We need lift in the port nose of an underwater vehicle that dives to 300 m (3 MPa). X runs from the stern, Y from the centreline, Z from the frame's lower edge.

- Side plate: inner face at Y 185.5, with M4 screws at X 513 and 533, Z 330, reaching 8 mm in.
- Camera drive: up to 54 mm across, along Y at X 552, Z 206, from Y 80 to the plate. Its turning hub, 46 across, lies further in.
- Camera head: swings out to Y 64.
- Beacon: 56 across at X 492, Y 140, base at Z 330.
- Guard: two 6.35 mm rod legs at X 515, Y 109 and 171, ending at Z 320.
- Next float ends at X 495; a lamp's top is at Z 177.

Stay below Z 350 and inside the nose's arc, radius 183 about X 484, Z 175. For level trim, leave about 0.1 litre empty forward of X 565. 25 a year.

Lift is the job, so the float fills its room: 110.5 mm thick, from Y 75 to the side plate, with a faceted front that follows the nose's arc. It is routed from rigid foam of a grade for 300 m and sealed with paint. It keeps about 1.7 litres.

A notch 55 mm wide, open below, straddles the camera drive. Its top clears the drive by 0.5 mm, so in air the float hangs on its two screws, and the drive catches it if it sags. The screws can bear that: the float weighs less than the lift that they hold down in the water. Foam holds no thread, so two 8.2 mm holes take bonded inserts.

A 57 mm seat, 20 deep, lets the beacon cut into the upper aft edge, and two 6.6 mm holes take the guard's legs. The volume given up for trim is a pocket 65 x 27 x 55 mm, hidden behind the side plate. Its aft end runs up to 9.5 mm into the notch, so it takes only about 0.085 litre of foam; the 0.015 litre short of 0.1 is worth about 0.1 N of lift. Edges are rounded by 10 mm, because sharp foam chips.

The model, in CadQuery:

```python
"""Port nose float, drawn lying on its side: X is the vehicle's X, Y is the vehicle's Z, and Z points to starboard from the middle of the float's thickness, at the vehicle's Y 130.25."""

import cadquery as cq

SIDES = (-1, 1)  # starboard, port
WIDTH = 395
HEIGHT = 350
YELLOW_T = 12
INNER = WIDTH / 2 - YELLOW_T
FLOAT_SCREW_Z = 330
FLOAT_EDGE = 10
NOSE_FLOAT = [(497, 196), (652, 196), (652, 231), (606, 306), (531, HEIGHT), (497, HEIGHT)]
NOSE_FLOAT_Y, NOSE_NOTCH_R = 75, 27.5
NOSE_FLOAT_T = INNER - NOSE_FLOAT_Y
TRIM_POCKET = ((570, 635), (205, 232), 55)  # in the port nose float, behind the side plate: it levels the vehicle
NOSE_FLOAT_SCREW_X = (513, 533)
INSERT_D, INSERT_L = 8, 8
ROD_D = 6.35
HOOP_HOLE = 6.6
DECK_AT, DECK_D, DECK_SUNK = (492, 140), 56, 20
HOOP_R, HOOP_BACK, HOOP_REACH, HOOP_LEG, HOOP_TOP = 31, 9, 32, 86, 409
TILT_X = 552
TILT_Z = 206

DECK_X = DECK_AT[0]
DECK_Z = INNER - NOSE_FLOAT_T / 2 - DECK_AT[1]


def nose_float():
    """A plate about Z = 0, its edges rounded on both faces."""
    return (
        cq.Workplane("XY")
        .polyline(NOSE_FLOAT)
        .close()
        .extrude(NOSE_FLOAT_T / 2, both=True)
        .edges("|Z")
        .fillet(FLOAT_EDGE + 1)
        .faces("|Z")
        .edges()
        .fillet(FLOAT_EDGE)
    )


def screw_holes():
    return (
        cq.Workplane("XY", origin=(0, 0, -NOSE_FLOAT_T / 2))
        .pushPoints([(x, FLOAT_SCREW_Z) for x in NOSE_FLOAT_SCREW_X])
        .circle((INSERT_D + 0.2) / 2)
        .extrude(INSERT_L + 0.5)
    )


def drive_notch():
    return (
        cq.Workplane("XY", origin=(TILT_X, TILT_Z, 0))
        .rect(2 * NOSE_NOTCH_R, 2 * NOSE_NOTCH_R)
        .extrude(NOSE_FLOAT_T, both=True)
        .edges("|Z and >Y")
        .fillet(NOSE_NOTCH_R - 1)
    )


def trim_pocket():
    x, y, depth = TRIM_POCKET
    return (
        cq.Workplane("XY", origin=(sum(x) / 2, sum(y) / 2, depth - NOSE_FLOAT_T / 2))
        .rect(x[1] - x[0], y[1] - y[0])
        .extrude(-NOSE_FLOAT_T)
        .edges("|Z")
        .fillet(9)
    )


def deck_seat():
    return (
        cq.Workplane("XZ", origin=(DECK_X, HEIGHT, DECK_Z))
        .circle(DECK_D / 2 + 0.5)
        .extrude(DECK_SUNK)
    )


def hoop_holes():
    return (
        cq.Workplane("XZ", origin=(DECK_X - HOOP_BACK + HOOP_REACH, HEIGHT, DECK_Z))
        .pushPoints([(0, s * HOOP_R) for s in SIDES])
        .circle(HOOP_HOLE / 2)
        .extrude(HEIGHT - (HOOP_TOP - ROD_D / 2) + HOOP_LEG)
    )


result = (
    nose_float()
    .cut(screw_holes())
    .cut(drive_notch())
    .cut(trim_pocket())
    .cut(deck_seat())
    .cut(hoop_holes())
)
```
